- This part ties a double-shaft servo to the end of a robot arm's link. Two per arm, 120 a year.
- Datum: the servo's shaft axis and its foot face; distances in mm.
- Servo: 40.5 between foot and cap faces, 20 thick, reaching 30 from the axis toward the link. Foot: four M2 threads at 13.3 and 27.3 from the axis, 7 either side of the middle. Cap: two M3 threads on the middle line at 15 and 25.5. Round collars up to 13 across surround the shafts.
- A fork turns round it, with 5.1 free beyond the foot and 6.4 beyond the cap, screw heads included.
- Link: its end plug seats 37 from the axis, centred 20.4 from the foot face. M2.5 threads at (±11.5, 5.2) and (±4.95, −4.95). Its collar is 15.7 × 8.3, offset 3.2, joined to a 7.7 round; leads pass through it.
- Torque: 0.72 N m steady, 2.4 N m at stall.

A U of sheet is thin enough for the gaps beside the servo and needs no tool of its own. It is laser cut from 1.9 mm 5052-H32, which takes a 1.9 mm inside bend, and then anodised. With screw heads it takes 3.5 of the 5.1 mm at the foot.

The legs stand 40.8 mm apart, 0.3 mm more than the servo, so the case slides in and the two cap screws draw that leg up to it. They begin 10 mm from the axis, clear of the shaft collars.

The strap is 20 mm wide, like the servo. If the legs share the stall torque, the foot leg sees 1,200 N mm / 82 mm³ = 15 MPa through its pair of holes.

The web's outer face is at 37 mm, which leaves 5.1 mm behind the servo for the leads. Its opening is 16 × 8.6 mm with an 8 mm bore, 0.15 mm clear of the plug's collar all round.

The part in build123d (millimetres):

```python
"""Servo bracket. x runs along the shaft's axis from the middle of the fork, and the servo's foot face lies at x = -20.9; z runs from the axis toward the link."""

import math
from build123d import *

ARM_X = -0.5  # middle of the link, from the middle of the fork
CLEAR = {2: 2.4, 2.5: 2.9, 3: 3.4, 4: 4.5}
JOINT_H = 40.5
JOINT_PLAY = 0.3  # between the servo's cap and its bracket; the two cap screws draw that leg in
BRACKET_INSIDE = JOINT_H + JOINT_PLAY
JOINT_FOOT = ARM_X - BRACKET_INSIDE / 2
CAP_LEG = JOINT_FOOT + BRACKET_INSIDE
FOOT_SCREWS = [(along, across) for along in (13.3, 27.3) for across in (-7, 7)]  # from the axis, along and across the arm
CAP_SCREWS = [(15, 0), (25.5, 0)]
SHEET_T, BEND_R = 1.9, 1.9  # stock sheet and its least radius
STRAP_W = 20
BRACKET_WEB, BRACKET_TIP, BRACKET_CORNER = 37, 10, 3  # from the axis
WEB_BORE = 8
WEB_PCD = 14
WINDOW_L, WINDOW_W, WINDOW_Y, WINDOW_R = 16, 8.6, 3.2, 2  # behind the web's bore; it passes a lead's plug beside the other leads
WEB_FRONT = WEB_PCD / 2 * math.sin(math.radians(45))  # both front holes take a screw
WEB_BACK_X, WEB_BACK_Y = 11.5, 5.2
WEB_SCREWS = [(WEB_BACK_X, WEB_BACK_Y), (-WEB_BACK_X, WEB_BACK_Y), (-WEB_FRONT, -WEB_FRONT), (WEB_FRONT, -WEB_FRONT)]
Z = Vector(0, 0, 1)


def span(x, y):
    """The rectangle between two limits on each axis."""
    return Face(Wire.make_polygon([(min(x), min(y)), (max(x), min(y)), (max(x), max(y)), (min(x), max(y))]))


def lead_window(inset=0):
    """The bore in a web, and the window that opens behind it."""
    with BuildSketch() as window:
        Circle(WEB_BORE / 2 - inset)
        with Locations((0, WINDOW_Y)):
            RectangleRounded(WINDOW_L - 2 * inset, WINDOW_W - 2 * inset, WINDOW_R - inset)
    return window.sketch


def channel(left, right, tip, web):
    """The section of a bent strap whose inner faces lie at x = left and right, in the XZ plane."""
    with BuildSketch() as outer:
        add(span((left - SHEET_T, right + SHEET_T), (tip, web)))
        fillet(outer.vertices().group_by(Axis.Y)[-1], BEND_R + SHEET_T)
    with BuildSketch() as inner:
        add(span((left, right), (tip, web - SHEET_T)))
        fillet(inner.vertices().group_by(Axis.Y)[-1], BEND_R)
    return Plane.XZ * (outer.sketch - inner.sketch)


def web_holes():
    """The leads' window and the four screw holes of a strap's web."""
    with BuildSketch() as holes:
        add(lead_window())
        with Locations(*WEB_SCREWS):
            Circle(CLEAR[2.5] / 2)
    return holes.sketch


with BuildPart() as bracket:
    extrude(channel(JOINT_FOOT, CAP_LEG, BRACKET_TIP, BRACKET_WEB), amount=STRAP_W / 2, both=True)
    tips = bracket.edges().filter_by(Axis.X).group_by(Axis.Z)[0]
    fillet(tips.group_by(Axis.X)[0], BRACKET_CORNER)
    with BuildSketch(Plane.YZ.offset(CAP_LEG)):  # round end and screw holes of the cap's leg
        add(span((-STRAP_W / 2, STRAP_W / 2), (BRACKET_TIP, BRACKET_TIP + STRAP_W / 2)))
        with Locations((0, BRACKET_TIP + STRAP_W / 2)):
            Circle(STRAP_W / 2, mode=Mode.SUBTRACT)
        with Locations(*[(across, along) for along, across in CAP_SCREWS]):
            Circle(CLEAR[3] / 2)
    extrude(amount=SHEET_T, dir=(1, 0, 0), mode=Mode.SUBTRACT)
    with BuildSketch(Plane.YZ.offset(JOINT_FOOT)):
        with Locations(*[(across, along) for along, across in FOOT_SCREWS]):
            Circle(CLEAR[2] / 2)
    extrude(amount=-SHEET_T, mode=Mode.SUBTRACT)
    extrude(Pos(ARM_X, 0, BRACKET_WEB) * web_holes(), amount=SHEET_T, dir=-Z, mode=Mode.SUBTRACT)

result = bracket.part
```
